- Holds an encoder's circuit board at a set distance over a turning code disc.
- Datum: the bracket's rear face and the motor axis, z to the rear.
- Bracket: three M2 threads at 30, 150 and 270 degrees, and two 2 mm holes, 3.5 deep, at 210 and 330 degrees, all at 15 mm radius.
- Board: 35 mm across, 1 mm thick, front face at z = 5.8, with 2.2 mm holes over the threads and 2.1 mm holes over the other two. The screws go through board and holder into the bracket.
- Disc: 25 mm across, between z = 2.3 and 3.3, up to 6500 rpm.
- Steel shield round it all, 35.6 mm inside.
- About 80 °C, always warm in use; the height must not creep.
- Annual quantity: 60,000.

The board's height sets the encoder's reading gap, so the plastic must stay stiff and keep its size at 80 °C under screw load. Glass-filled PPS does, and moulding gives posts, pegs and wall in one shot.

A ring wall 35 mm across and 5.8 mm high, about 1.4 mm thick, ties everything together and clears the shield by 0.3 mm. Three posts, 4 mm at the top, stand under the board's screws, so the screws press on columns of full height and don't bend the board. Their inner sides stay 0.4 mm outside the disc, which is why they aren't thicker.

Two slimmer posts carry 1.9 mm pegs at both ends. The lower ones go 2 mm into the bracket and the upper ones through the board, so both are placed and clocked before a screw is turned. The ring wall, posts and screw holes have 1 degree of draft from a parting at the foot.

The model, in CadQuery:

```python
"""Board holder."""

import math
import cadquery as cq

CLEARANCE = {1.6: 1.8, 2: 2.2, 2.5: 2.9, 3: 3.4}
EDGE_BREAK = 0.3
ENCODER_D, POST_R, POST_D, HOLDER_WALL, HOLDER_H = 35, 15, 4, 1.4, 5.8
POST_ANGLES = (30, 150, 270)
PEG_ANGLES = (210, 330)
PEG_D = 2
PEG_PLAY = 0.1
PEG_DOWN = 2
PEG_UP = 1.2
HOLDER_DRAFT = 1


def tan(degrees):
    return math.tan(math.radians(degrees))


def polar(radius, degrees):
    return radius * math.cos(math.radians(degrees)), radius * math.sin(math.radians(degrees))


posts, pegs = [polar(POST_R, a) for a in POST_ANGLES], [polar(POST_R, a) for a in PEG_ANGLES]
lean, out_r = HOLDER_H * tan(HOLDER_DRAFT), ENCODER_D / 2

holder = (
    cq.Workplane("XZ")
    .polyline([(out_r - HOLDER_WALL - lean, 0), (out_r, 0), (out_r - lean, HOLDER_H), (out_r - HOLDER_WALL, HOLDER_H)])
    .close()
    .revolve(360, (0, 0, 0), (0, 1, 0))
)

post_cone = cq.Solid.makeCone(POST_D / 2 + lean, POST_D / 2, HOLDER_H)
post_hole = cq.Solid.makeCone(CLEARANCE[2] / 2, CLEARANCE[2] / 2 + lean, HOLDER_H)
holder = holder.union(cq.Workplane("XY").pushPoints(posts).eachpoint(post_cone))
holder = holder.cut(cq.Workplane("XY").pushPoints(posts).eachpoint(post_hole))

# pegs locate and clock the holder on the bracket, and the board on the holder
peg, post = (PEG_D - PEG_PLAY) / 2, PEG_D / 2 + 0.5
pegged_post = (
    cq.Workplane("XZ")
    .polyline([
        (0, -PEG_DOWN), (peg - EDGE_BREAK, -PEG_DOWN), (peg, EDGE_BREAK - PEG_DOWN), (peg, 0),
        (post + lean, 0), (post, HOLDER_H), (peg, HOLDER_H),
        (peg, HOLDER_H + PEG_UP - EDGE_BREAK), (peg - EDGE_BREAK, HOLDER_H + PEG_UP), (0, HOLDER_H + PEG_UP),
    ])
    .close()
    .revolve(360, (0, 0, 0), (0, 1, 0))
)
holder = holder.union(cq.Workplane("XY").pushPoints(pegs).eachpoint(pegged_post.val()))

result = holder
```
